This bracket hangs under a robot's deck and carries two swinging motor pods, left and right. Take the middle of its top face as datum, x along the robot, y across.

The deck has four M3 holes at (±11, 0) and (0, ±10). The pods swing about axes parallel to x, at y = ±13.5 and 25 mm below the deck, from 3 degrees down to 15 up. Each pod is 33 mm wide in x and has a ball bearing in each side. The bearings' flanges make it 34.2 mm over all. Only the inner rings, 4.4 mm outside and 3 mm bore, may be clamped, by an M3 screw at each. The shields lie 0.25 mm below the flange faces. The motors' tails need the space between the pods' sides.

With a motor stalled, one pivot sees about 41 N in y, and the pod pushes with 13 N in x. Conditions are dry and dusty. Yearly need: 15,000.

A U that straddles the pods supports every pivot screw close to its bearing and leaves the middle open for the motors. It is made in a progressive die from 2 mm 5052 aluminium and painted.

The legs are 35.2 mm apart inside. A collar 0.5 mm high is formed inward round each pivot hole, which brings the gap to the pods' 34.2 mm. With its edge rounded, the collar's face is 4.6 mm across. It bears on the inner ring and stays clear of the sunk shields, so no loose shims are needed. The legs are long enough to spring a little and take up the scatter of the bends.

Each leg is 40 mm wide and ends 6.5 mm below the pivots, with corners of the same radius round them. Both pods' 26 N on a 23 mm lever gives about 22 MPa, even if one leg takes it all. Each leg also has an 8 mm square window.

CAD program (FreeCAD, mm):

```python
"""Pivot bracket. Hangs under the lower deck; the origin is the middle of its top."""

import math
import FreeCAD as App
import Part
from FreeCAD import Vector

T = 2  # decks and brackets
BEND_R = 2  # inside every bend
CORNER = T + BEND_R  # outside every bend
M3_CLEAR = 3.2
MOUTH = 0.3  # radius on the edge of each collar's face
LOWER_Z = 75
PIVOT_Y, PIVOT_Z = 13.5, 50
FLANGE_T = 0.6
BOSS_D, BOSS_H = M3_CLEAR + T, 0.5  # collars drawn round the pivot holes bear on the inner rings; the long cheeks spring to take up the bends' scatter
POD_W = 33
FORK_W = POD_W + 2 * (FLANGE_T + BOSS_H + T)
FORK_L, FORK_WINDOW, FORK_WINDOW_Z = 40, 8, 63
FORK_BOLTS = [(-11, 0), (11, 0), (0, -10), (0, 10)]


def channel(width, depth, length):
    """A bent U along y: the web's outside lies on the xy plane, the legs hang down."""
    x, y = width / 2, -length / 2
    section = Part.makePolygon([
        Vector(-x, y, 0), Vector(x, y, 0), Vector(x, y, -depth), Vector(x - T, y, -depth),
        Vector(x - T, y, -T), Vector(T - x, y, -T), Vector(T - x, y, -depth), Vector(-x, y, -depth),
        Vector(-x, y, 0),
    ])
    solid = Part.Face(section).extrude(Vector(0, length, 0))
    for bend_x, bend_z, radius in ((x, 0, CORNER), (x - T, -T, BEND_R)):
        middles = [Vector(-bend_x, 0, bend_z), Vector(bend_x, 0, bend_z)]
        bends = [e for e in solid.Edges if any((e.CenterOfMass - m).Length < 1e-4 for m in middles)]
        solid = solid.makeFillet(radius, bends)
    return solid


def holes(points, direction, depth, diameter=M3_CLEAR):
    return [Part.makeCylinder(diameter / 2, depth, Vector(*p), direction) for p in points]


drop, edge = LOWER_Z - PIVOT_Z, FORK_L / 2 - PIVOT_Y
pivots = [(-PIVOT_Y, -drop), (PIVOT_Y, -drop)]

bracket = channel(FORK_W, drop + edge, FORK_L)
corners = [
    e for e in bracket.Edges
    if math.isclose(e.CenterOfMass.z, -(drop + edge), abs_tol=1e-4)
    and math.isclose(abs(e.CenterOfMass.y), FORK_L / 2, abs_tol=1e-4)
]
bracket = bracket.makeFillet(edge, corners)

bosses = []
for s in (-1, 1):
    bosses += holes([(s * (FORK_W / 2 - T), y, z) for y, z in pivots], Vector(-s, 0, 0), BOSS_H, BOSS_D)
bracket = bracket.fuse(bosses).removeSplitter()
rims = [
    e for e in bracket.Edges
    if isinstance(e.Curve, Part.Circle)
    and math.isclose(e.Curve.Radius, BOSS_D / 2, abs_tol=1e-4)
    and math.isclose(abs(e.CenterOfMass.x), FORK_W / 2 - T - BOSS_H, abs_tol=1e-4)
]
bracket = bracket.makeFillet(MOUTH, rims)

window = Part.makeBox(
    2 * FORK_W, FORK_WINDOW, FORK_WINDOW,
    Vector(-FORK_W, -FORK_WINDOW / 2, FORK_WINDOW_Z - LOWER_Z - FORK_WINDOW / 2),
)
window = window.makeFillet(T / 2, [e for e in window.Edges if abs(e.CenterOfMass.x) < 1e-4])

cuts = [window]
cuts += holes([(-FORK_W, y, z) for y, z in pivots], Vector(1, 0, 0), 2 * FORK_W)
cuts += holes([(x, y, 0) for x, y in FORK_BOLTS], Vector(0, 0, -1), T)
bracket = bracket.cut(cuts)

result = bracket
Part.show(result)
```
